A water-driven timer needs a wall between its 1.6 bar valve chamber and the unpressurised gears behind; 20,000 a year, in chlorinated water. In mm from the valve shaft's axis (y up) and the chamber's joint face, the 6 mm shaft has a 6 x 2 O-ring, and the cover an 85 bore about (4.5, 0), opened to 88.5 for an 84 x 2.5 O-ring, and six screws at 54.5 radius, every 60 degrees from 15. An 18.6 inlet pipe with a 15.5 x 2 O-ring comes from behind at (38, 0) to depth 46.5, held against 45 N by a 2.4 thick fork, the inlet clip, at depth 62, in a 16.4 groove of the pipe's 19.9 collar. Gear pins, 3 across, stand at (13.8, 19.7) and (-6.5, 27.0), with gears up to 17.3 in radius; the first also carries a turbine, its vanes at depths 34 to 40, driven by inlet water. The shaft carries a Geneva wheel, 22.1 in radius, from depth 7.3, and its driver turns on the first pin. A lid joins at depth 20, with screws at (-31.9, -8.5), (11.3, -31.0) and (0.6, 53.7), and two support posts end at (-34, -52) and (28, -52), their screws at depth 4.2.

Pressure tries to bulge the wall, with 0.16 x pi x 44.25² = 980 N inside the cover's seal. PP-GF30 is stiff and mouldable, and a 3 mm plate is backed by a hoop and 2.4 mm ribs, running to the screws and feet. These stop at the gearbox, whose walls alone hold the plate over the gears. Taken as a disc of the same area, 31 mm in radius, with its edge free to tilt, the plate there sees 1.25 x 0.16 x 31² / 3² = 21 MPa, against a strength of about 70 MPa.

A 5 mm high spigot centres the cover and carries its O-ring radially, so bulging doesn't open the seal. The shaft's gland is 9.3 mm across, which squeezes the ring by 0.35 mm. Its 20 degree mouth is wider than the free ring, so the ring isn't cut going in.

The inlet socket seals on a 19 mm bore. Nearer its mouth it widens to about 20.2 mm, where two slots take the fork, so the O-ring passes them unharmed. A 2 mm hole in the socket's side aims a jet at the turbine. The holes for the gear pins stop 1.5 mm short of the chamber and can't leak.

CAD program (CadQuery, mm):

```python
"""Valve body. The wall between pressure chamber and gearbox, with the inlet socket and the front half of the gearbox."""

import math
import cadquery as cq

THIN = 2.4  # ribs, hoop and the gearbox's walls
DRAFT = 1.0
FINE_DRAFT = 0.6  # bores, ribs, bosses and the gearbox's walls
PLAY, LEAD_IN = 0.2, 0.4
BOSS_D = 7.4  # for 3.5 thread-forming screws
PILOT_D = 2.8
SPRUE_DRAFT = 1.5
PIPE = (38, 0)
PIPE_D = 25.4
PIPE_BORE = 14
SOCKET_D = 19
SOCKET_Z = -46
SOCKET_LAND_Z = -57
PIPE_END_Z = -70
FORK_Z = -62  # front of the slots for the inlet clip
FORK_T = 2.4
FORK_GROOVE_D = 16.4
FORK_TIP_X = 10
FORK_CATCH = 0.7
CHAMBER = (4.5, 0)
CHAMBER_R = 42.5
FLANGE_R = 50
PLATE = 3
VALVE_EAR_R = 54.5
VALVE_EAR_D = 9
VALVE_EAR_ANGLES = range(15, 360, 60)
SPIGOT_T, SPIGOT_H = 1.7, 5
VALVE_SPRUE, VALVE_SPRUE_D = (0, -18), 4.5
FEET_X = (-34, 28)
FOOT_Y = -52
FOOT_DEPTH = 8.4
FOOT_L = 13
FOOT_PLATE_L = 28
HOOP_R = 45
VALVE_RIB_Z = -11
VALVE_RIB_ANGLES = (170, 208, 328)
MODULE = 0.8
PINION = 12
WHEEL = 42
GEAR_CENTRES = MODULE * (PINION + WHEEL) / 2
PINION_W = 5.5
STAGE = 5
GEAR_PIN_D = 3
GEAR_HUB_D = 7
GENEVA_CENTRES = 24
GENEVA_Z = -7.3
A_ANGLE, B_ANGLE = 55, 160  # from the shaft to pin A, and from pin A to pin B
DRIVER_Z, GEAR_PIN_Z = -12.5, -1.5
DRIVER_BOSS_Z = -6.3  # the driver's thrust face, which the Geneva wheel's horns sweep over
BLEED_D = 2
BLEED_Y = 5.5
BLEED_Z = -37.3
BOX_ROOM_R = 24
GEAR_ROOM_R = 18.6
BOX_SPLIT_Z = -20
SHAFT_D = 6
SEAL_LEAD_ANGLE, SEAL_EDGE_R = 20, 0.2  # lead-ins for O-rings, ISO 3601-2
SHAFT_SEAL_D, SHAFT_SEAL_W, SHAFT_SEAL_LEAD = 9.3, 2.6, 1.2  # O-ring 6 x 2: the straight bore, and the lead-in ahead of it
INLET_COLLAR_D = 19.9


def tan(degrees):
    return math.tan(math.radians(degrees))


def polar(r, degrees, centre=(0, 0)):
    return centre[0] + r * math.cos(math.radians(degrees)), centre[1] + r * math.sin(math.radians(degrees))


def pin(at, d, start, end, draft=FINE_DRAFT, plane="XY"):
    """A round boss or core pin along the plane's normal: d across at start, and narrower toward end by its draft."""
    base = cq.Plane.named(plane)
    origin = base.toWorldCoords((*at, start))
    direction = base.zDir * math.copysign(1, end - start)
    length = abs(end - start)
    if draft:
        return cq.Solid.makeCone(d / 2, d / 2 - length * tan(draft), length, origin, direction)
    return cq.Solid.makeCylinder(d / 2, length, origin, direction)


def turned(at, *points):
    """A profile (r, z) turned about the upright axis through a point."""
    return cq.Workplane("XZ", origin=(*at, 0)).polyline(points).close().revolve(360, (0, 0, 0), (0, 1, 0))


def rounded(size, r, grow=0.0):
    return cq.Sketch().rect(size[0] + 2 * grow, size[1] + 2 * grow).vertices().fillet(r + grow)


def tapered(size, r, at, start, end, draft=FINE_DRAFT, plane="XY"):
    """A rounded rectangle as it lies at start, run to end, and narrowed on the way by its draft."""
    origin = cq.Plane.named(plane).toWorldCoords((*at, start))
    far = rounded(size, r, -abs(end - start) * tan(draft)).moved(cq.Location(cq.Vector(0, 0, end - start)))
    return cq.Workplane(plane, origin=origin.toTuple()).placeSketch(rounded(size, r), far).loft()


PIN_A = polar(GENEVA_CENTRES, A_ANGLE)
PIN_B = polar(GEAR_CENTRES, B_ANGLE, PIN_A)
VALVE_EARS = [polar(VALVE_EAR_R, a, CHAMBER) for a in VALVE_EAR_ANGLES]
BOX_ROOMS = [((0, 0), BOX_ROOM_R), (PIN_A, GEAR_ROOM_R), (PIN_B, GEAR_ROOM_R)]
LID_EARS = [((0, 0), BOX_ROOM_R + 9, 195), ((0, 0), BOX_ROOM_R + 9, 290), (PIN_B, GEAR_ROOM_R + 9, 75)]  # from a centre: distance, angle
PINION_LEAD = PINION_W - STAGE  # how far a pinion stands ahead of the wheel that it drives
GEAR_Z = [DRIVER_Z + PINION_LEAD - k * STAGE for k in range(4)]  # fronts of the three cluster gears and the turbine
LID_SCREWS = [polar(r, a, centre) for centre, r, a in LID_EARS]


def ear(centre, r, a, length):
    """A lobe of the plate, out to a screw at distance r and angle a from the centre."""
    narrowing = 2 * PLATE * tan(DRAFT)
    return (
        cq.Workplane("XY", origin=(*polar(r - length / 2, a, centre), 0))
        .slot2D(length + VALVE_EAR_D, VALVE_EAR_D, a)
        .workplane(offset=-PLATE)
        .slot2D(length + VALVE_EAR_D - narrowing, VALVE_EAR_D - narrowing, a)
        .loft()
    )


def foot_plate(x):
    width, narrowing = BOSS_D + 4, 2 * PLATE * tan(DRAFT)
    return (
        cq.Workplane("XY", origin=(x, FOOT_Y + FOOT_PLATE_L / 2, 0))
        .rect(width, FOOT_PLATE_L)
        .workplane(offset=-PLATE)
        .rect(width - narrowing, FOOT_PLATE_L - narrowing)
        .loft()
    )


def bleed_jet():
    return pin((BLEED_Y, BLEED_Z), BLEED_D, PIPE[0] - PIPE_D / 2 - 1, PIPE[0] - 2, 0, "YZ")


def fork_slots():
    """Two slots across the inlet socket, for the clip's legs."""
    web = FORK_GROOVE_D - 2 * FORK_CATCH - PLAY
    size = ((PIPE_D - web) / 2 + 1, FORK_T + PLAY)
    return [tapered(size, 0.1, (side * (web + size[0]) / 2, FORK_Z - size[1] / 2), PIPE[0] + FORK_TIP_X, PIPE[0] - PIPE_D / 2 - 1,
        -FINE_DRAFT, "YZ") for side in (-1, 1)]


def foot_holes():
    return [pin((x, -FOOT_DEPTH / 2), PILOT_D, -FOOT_Y, -FOOT_Y - 11.5, plane="XZ") for x in FEET_X]


def rib(start, end, z=VALVE_RIB_Z, width=THIN):
    """A rib under the plate, from point to point and down to z."""
    length = math.dist(start, end)
    narrowing = 2 * (-PLATE - z) * tan(FINE_DRAFT)
    middle = ((start[0] + end[0]) / 2, (start[1] + end[1]) / 2, -PLATE)
    plane = cq.Plane(origin=middle, xDir=(end[0] - start[0], end[1] - start[1], 0), normal=(0, 0, 1))
    return (
        cq.Workplane(plane)
        .rect(length, width)
        .workplane(offset=z + PLATE)
        .rect(length - narrowing, width - narrowing)
        .loft()
    )


def gland(d, width, lead):
    """An O-ring's room under a face at z = 0. Its mouth is wider than the free ring, and a cone with rounded edges squeezes the ring down to the bore."""
    r, mouth_r = d / 2, d / 2 + lead * tan(SEAL_LEAD_ANGLE)
    section = (
        cq.Sketch()
        .polygon([(0, -lead - width), (r, -lead - width), (r, -lead), (mouth_r, 0), (mouth_r + lead, 0), (0, lead), (0, -lead - width)])
        .vertices(cq.selectors.BoxSelector((r - 0.1, -lead - 0.1, -1), (mouth_r + 0.1, 0.1, 1)))
        .fillet(SEAL_EDGE_R)
    )
    return cq.Workplane("XZ").placeSketch(section).revolve(360, (0, 0, 0), (0, 1, 0))


# The plate
body = cq.Workplane(obj=pin(CHAMBER, 2 * FLANGE_R, 0, -PLATE, DRAFT))
for a in VALVE_EAR_ANGLES:
    body = body.union(ear(CHAMBER, VALVE_EAR_R, a, 8))
for centre, r, a in LID_EARS:
    body = body.union(ear(centre, r, a, 7.4))
body = body.union(pin(PIN_B, 2 * (GEAR_ROOM_R + PLATE + 0.5), 0, -PLATE, DRAFT))
body = body.union(pin(PIPE, PIPE_D + 1, 0, -PLATE, DRAFT))
for x in FEET_X:
    body = body.union(foot_plate(x))

# A hoop behind the seal, and ribs to it, to the screws and to the feet, keep the wall flat under pressure
walls = cq.Workplane(obj=pin(CHAMBER, 2 * (HOOP_R + THIN), -PLATE, VALVE_RIB_Z)).cut(
    pin(CHAMBER, 2 * HOOP_R, -PLATE, VALVE_RIB_Z, -FINE_DRAFT))
for at, r in BOX_ROOMS:
    walls = walls.union(pin(at, 2 * (r + THIN), BOX_SPLIT_Z, -PLATE, -FINE_DRAFT))
for centre, r, a in LID_EARS:
    walls = walls.union(rib(polar(r - 7.4, a, centre), polar(r, a, centre), BOX_SPLIT_Z, 2))
for a, at in zip(VALVE_EAR_ANGLES, VALVE_EARS):
    walls = walls.union(rib(polar(HOOP_R + 1, a, CHAMBER), at))
for end in [polar(HOOP_R + 1, a, CHAMBER) for a in VALVE_RIB_ANGLES] + [(x, FOOT_Y + FOOT_L - 2) for x in FEET_X]:
    walls = walls.union(rib(CHAMBER, end))
for at, r in BOX_ROOMS:
    walls = walls.cut(pin(at, 2 * r, BOX_SPLIT_Z, -PLATE))
body = body.union(walls)

bosses = [
    pin(PIPE, PIPE_D, -PLATE, PIPE_END_Z),
    *(pin(at, BOSS_D, -PLATE, BOX_SPLIT_Z) for at in LID_SCREWS),
    *(pin(at, BOSS_D, -PLATE, VALVE_RIB_Z) for at in VALVE_EARS),
    *(tapered((BOSS_D, FOOT_L), 0.5, (x, FOOT_Y + FOOT_L / 2), -PLATE, -FOOT_DEPTH) for x in FEET_X),
    pin((0, 0), SHAFT_SEAL_D + 3.7, -PLATE, GENEVA_Z + 0.3),
    pin(PIN_A, GEAR_HUB_D + 1, -PLATE, DRIVER_BOSS_Z),
    pin(PIN_B, GEAR_HUB_D + 0.5, -PLATE, GEAR_Z[0] + PLAY),
]
for boss in bosses:
    body = body.union(boss)

# The spigot that centres the cover and carries its seal, and the stub of the sprue
spigot_r, lean = CHAMBER_R - PLAY, SPIGOT_H * tan(DRAFT)
body = body.union(turned(CHAMBER, (spigot_r - SPIGOT_T, 0), (spigot_r, 0), (spigot_r - lean, SPIGOT_H - LEAD_IN),
    (spigot_r - lean - LEAD_IN, SPIGOT_H), (spigot_r - SPIGOT_T + lean, SPIGOT_H)))
body = body.union(pin(VALVE_SPRUE, VALVE_SPRUE_D, 0, SPIGOT_H, SPRUE_DRAFT))

# Inlet: the seal's land, then a wider mouth, so that the O-ring passes the clip's slots unharmed; and the turbine's jet
mouth_r = (INLET_COLLAR_D + 1.5 * PLAY) / 2
body = body.cut(turned(PIPE, (0, 0), (PIPE_BORE / 2, 0), (PIPE_BORE / 2 + 0.05, -1.2), (SOCKET_D / 2 - 0.7, -PLATE),
    (SOCKET_D / 2 - 0.2, SOCKET_Z + 1), (SOCKET_D / 2 - 0.1, SOCKET_Z), (SOCKET_D / 2 + 0.1, SOCKET_LAND_Z), (mouth_r, SOCKET_LAND_Z - 1.5),
    (mouth_r + 0.2, PIPE_END_Z + 1), (mouth_r + 0.6, PIPE_END_Z), (0, PIPE_END_Z)))
for tool in [bleed_jet(), *fork_slots()]:
    body = body.cut(tool)

# Shaft, pins and screws
holes = [
    pin((0, 0), SHAFT_D + PLAY, 0, GENEVA_Z, 0),
    gland(SHAFT_SEAL_D, SHAFT_SEAL_W, SHAFT_SEAL_LEAD),
    *(pin(at, GEAR_PIN_D + 0.02, GEAR_PIN_Z, BOX_SPLIT_Z, -FINE_DRAFT) for at in (PIN_A, PIN_B)),
    *(pin(at, PILOT_D, 0, VALVE_RIB_Z) for at in VALVE_EARS),
    *(pin(at, PILOT_D, BOX_SPLIT_Z, -PLATE) for at in LID_SCREWS),
    *foot_holes(),
]
for hole in holes:
    body = body.cut(hole)

result = body
```
